- Rear lid over the driver board of a robot's leg drive. It keeps knocks off the board and anchors the leads.
- Datum: the axis and the plate it closes against; backward is positive.
- Plate: 136 mm across, with four M2.5 screws on a 131 mm circle at 45° + 90° steps, 10 mm long.
- Board: 80 mm, back face at 4.1; parts on it reach 11.6 within a 76 mm circle.
- Twin socket: 10 × 24 mm, centred 31 mm from the axis along x, top at 16.1. Plugs go on from behind.
- Two lead clamps with M3 studs at x 43.5, y ±7. A guard or cooling cap takes M3 screws at x 0, y ±44.
- Two 4 mm light pipes enter from the side at 198° and 208°, 9 mm behind the plate. Angles run anticlockwise from x, seen from the front.
- It carries no joint torque.
- Yearly need: 180.

A shallow cup with a flange does the job, and turning makes it from 6061 bar without a mould.

The cup is 126 mm outside. The M2.5 heads on the 131 mm circle are 4.5 mm across, so they just clear its wall. That wall is 1.5 mm; the flange is 2.5 mm thick.

The end face lies 14.5 mm behind the plate, so the socket stands 1.6 mm out of it and the plugs can be gripped. Their opening is 12.4 × 26.4 mm, 1.2 mm clear of the socket's sides and 0.7 mm clear of its corners, which are rounded to 1 mm. It is not sealed.

The end is 3 mm thick where the clamps and the guard need M3 threads. Inside a 78 mm circle it is recessed to 1.6 mm, which saves mass and leaves 1.3 mm above the tallest parts on the board.

The model, in OpenSCAD:

```openscad
// Leg drive cover. z = 0 is the drive's mounting face: the plate lies at z = -65.5, and backward is -z.

$fn = 96;
eps = 0.01;

LEAD_IN = 0.5;
SHIELD_THICK = 2;
COVER_FLANGE = 2.5;

d = 136;
bore = 126;
z_back = -63.5;  // back of the housing
z_end = -80;
front = z_back - SHIELD_THICK;
thick = 3;

cover_screws = 4;
cover_clearance = 2.9;
cover_head = 4.5;
cover_circle = (d + bore) / 2;
cup = floor(cover_circle - cover_head - 0.5) / 2;
wall = 1.5;

board_d = 80;
socket = [10, 24];  // deep, wide
socket_at = 31;

thread = 3;
LEAD_CLAMPS = [for (y = [-7, 7]) [43.5, y]];  // on a leg drive's cover, before its plugs
guard_points = [for (way = [-1, 1]) [0, way * 44]];
LAMPS = [198, 208];  // light pipes in that cover's rim: their angles
LAMP = 4;            // across


// A rectangle about the origin with round corners.
module box(size, radius) {
    offset(r = radius)
        square([size[0] - 2 * radius, size[1] - 2 * radius], center = true);
}

module shell() {
    rotate_extrude($fn = 360)
        polygon([
            [cup - wall, front - 0.3], [cup - wall + 0.3, front],
            [d / 2, front],
            [d / 2, front - COVER_FLANGE + LEAD_IN], [d / 2 - LEAD_IN, front - COVER_FLANGE],
            [cup, front - COVER_FLANGE],
            [cup, z_end + 1.5], [cup - 1.5, z_end],
            [0, z_end], [0, z_end + thick],
            [cup - wall, z_end + thick]
        ]);
}

difference() {
    shell();

    // it keeps its thickness only where the threads are
    translate([0, 0, z_end + thick - 1.4])
        cylinder(d = board_d - 2, h = 1.4 + eps, $fn = 240);

    // socket opening
    translate([socket_at, 0, z_end - eps])
        linear_extrude(thick + 2 * eps)
            box([socket[0] + 2.4, socket[1] + 2.4], 3.3);

    // cover screws
    for (k = [0 : cover_screws - 1])
        rotate([0, 0, (180 + 360 * k) / cover_screws])
            translate([cover_circle / 2, 0, front - COVER_FLANGE - eps])
                cylinder(d = cover_clearance, h = COVER_FLANGE + 2 * eps);

    // threads for the guard and the lead clamps
    for (p = concat(guard_points, LEAD_CLAMPS))
        translate([p[0], p[1], z_end - eps])
            cylinder(d = thread, h = thick + 2 * eps);

    // light pipes
    for (a = LAMPS)
        rotate([0, 0, a])
            translate([cup - 3, 0, z_end + 5.5])
                rotate([0, 90, 0])
                    cylinder(d = LAMP, h = 3 + eps);
}
```
